- A guide for the piston rod of a small air cylinder. It also ends the opening stroke.
- Datum: the cylinder's roof, z 0, positive into the roof; mm.
- Rod: ground stainless, 9.92 in diameter, 50 mm/s, greased.
- Seat: 14 mm hole in aluminium, 7 deep, its last 0.7 only 13.5 wide. An O-ring lies behind it.
- Below the roof: a 20 mm bore. A 2 mm air port enters at z -1.5. A clip 16 across on the rod arrives at z -2 at full opening.
- Opening thrust at 6 bar: 188 N.
- 200 a year.

The clip strikes here on every opening, so the bush gets a flange, 16 mm across and 2 mm thick. It spreads 188 N over the clip's face and bears on the roof, so the blow can't drive the bush deeper. The flange leaves a 2 mm ring free in the 20 mm bore, and air from the port can pass round it.

The shank is 14.04 mm, a press fit, and 7 mm long. Its last 1.5 mm tapers by 0.6 mm on the radius. That guides it in and clears the narrower end of the seat.

Phosphor bronze runs well on ground stainless with grease. Shank and 10 mm bore are turned and reamed in one chucking, so they are concentric; the flange is faced afterwards.

The part in build123d (millimetres):

```python
"""Gripper bush."""

from build123d import *

PRESS = 0.04
BREAK = 0.4
ROD_D = 10
BUSH_D, BUSH_FLANGE_D, BUSH_FLANGE_T, BUSH_TAPER, BUSH_TAPER_L = 14, 16, 2, 0.6, 1.5
GRIP_BUSH_L = 7


def rounded(corners):
    """A polygon from (x, y, radius) corners."""
    with BuildSketch() as sketch:
        with BuildLine():
            Polyline(*[c[:2] for c in corners], close=True)
        make_face()
        for x, y, radius in corners:
            if radius:
                fillet(sketch.vertices().sort_by_distance((x, y, 0))[0], radius)
    face = sketch.sketch.face()
    return face if face.normal_at().Z > 0 else -face


def turned(profile):
    """Revolves (radius, z) points, or (radius, z, corner radius), about Z."""
    revolve(Plane.XZ * rounded([(*p, 0)[:3] for p in profile]), Axis.Z)


length = GRIP_BUSH_L

r, bore, flange = (BUSH_D + PRESS) / 2, ROD_D / 2, BUSH_FLANGE_D / 2
with BuildPart() as bush:
    turned([(bore + BREAK, -BUSH_FLANGE_T), (flange, -BUSH_FLANGE_T), (flange, 0), (r, 0), (r, length - BUSH_TAPER_L), (r - BUSH_TAPER, length), (bore, length), (bore, BREAK - BUSH_FLANGE_T)])

result = bush.part
```
